- Job: end stop of a robot's turning column. It hangs under the turret and runs into one of two fixed buffers, one at each end of the swing.
- Datum: the turret's flat underside, and the turning axis.
- Turret: solid iron 40 mm deep, from 166 to 193 ahead of the axis and 58 to each side of the centre line.
- Buffers: steel caps of 40 diameter, centred 50 below the datum at radius 184, struck square along the path of travel. They crush by about 21 of their 42 mm.
- The block behind the buffers has its top 28 below the datum. Anything beside the striking part must pass over it.
- Under the part's path the base rises to 71 below the datum. A fixed rim reaches out to radius 164.
- Load: 54 kN at a buffer's centre, either way, once. The part may be renewed afterwards, but the turret may not suffer.
- Dry hall with grinding dust.
- 300 a year.

The blow is sideways and 50 mm below the seat, so the part is a T: a wide flange against the turret and a blade down to the buffers. It is milled from C45 flat bar on a grip that is then faced off, drilled in a jig and tumbled.

The blade is 40 wide along the blow and 16 thick. It ends 66 down, 5 above the base. A radius of 4.2 joins it to the flange. Where that radius ends, 54 kN × 26.8 mm over 4,267 mm³ gives about 340 MPa. That is near yield, so the blade may bend and is renewed.

The flange is 112 wide and 19 thick. Four M8 holes stand 31 and 47 from the middle, which spreads the tilting moment. Their screws, of class 12.9, clamp with about 29 kN each, so at a friction of 0.15 the seat holds only some 17 of the 54 kN. The rest loads the screws in shear, and they are renewed with the blade. With heads 8 high, the screws end 27 below the turret and clear the block by 1 mm.

The model, in CadQuery:

```python
"""Stop blade. The origin is the middle of its seat, 184 out from the turning axis: x runs along the blow, y is up with the turret's underside at 0, and z points away from the axis."""

import cadquery as cq

CLEARANCE = {3: 3.4, 4: 4.5, 5: 5.5, 6: 6.6, 8: 9, 10: 11, 12: 13.5, 16: 18}

STOP_THICK = 16
STOP_LONG = 66
STOP_WIDE, STOP_FLANGE, STOP_SPOTS = 40, (112, 19), (-47, -31, 31, 47)  # its flange hands a buffer's blow on to four screws of class 12.9


def stop_outline():
    (x, y), half = (STOP_FLANGE[0] / 2, -STOP_FLANGE[1]), STOP_WIDE / 2
    return [(x, 0), (-x, 0), (-x, y), (-half, y), (-half, -STOP_LONG), (half, -STOP_LONG), (half, y), (x, y)]


inner_corners = cq.selectors.BoxSelector(
    (-STOP_WIDE / 2 - 1, -STOP_FLANGE[1] - 1, -1),
    (STOP_WIDE / 2 + 1, -STOP_FLANGE[1] + 1, 1),
)

blade = (
    cq.Workplane("XY")
    .polyline(stop_outline())
    .close()
    .extrude(STOP_THICK / 2, both=True)
    .edges("|Z")
    .edges(inner_corners)
    .fillet(4.2)
    .edges("|Z and <Y")
    .fillet(2)
    .faces("<X or >X")
    .edges("|Z and <Y")
    .fillet(2)
)

blade = (
    blade.copyWorkplane(cq.Workplane("XZ", origin=(0, -STOP_FLANGE[1], 0)))
    .pushPoints([(u, 0) for u in STOP_SPOTS])
    .hole(CLEARANCE[8], STOP_FLANGE[1])
)

result = blade
```
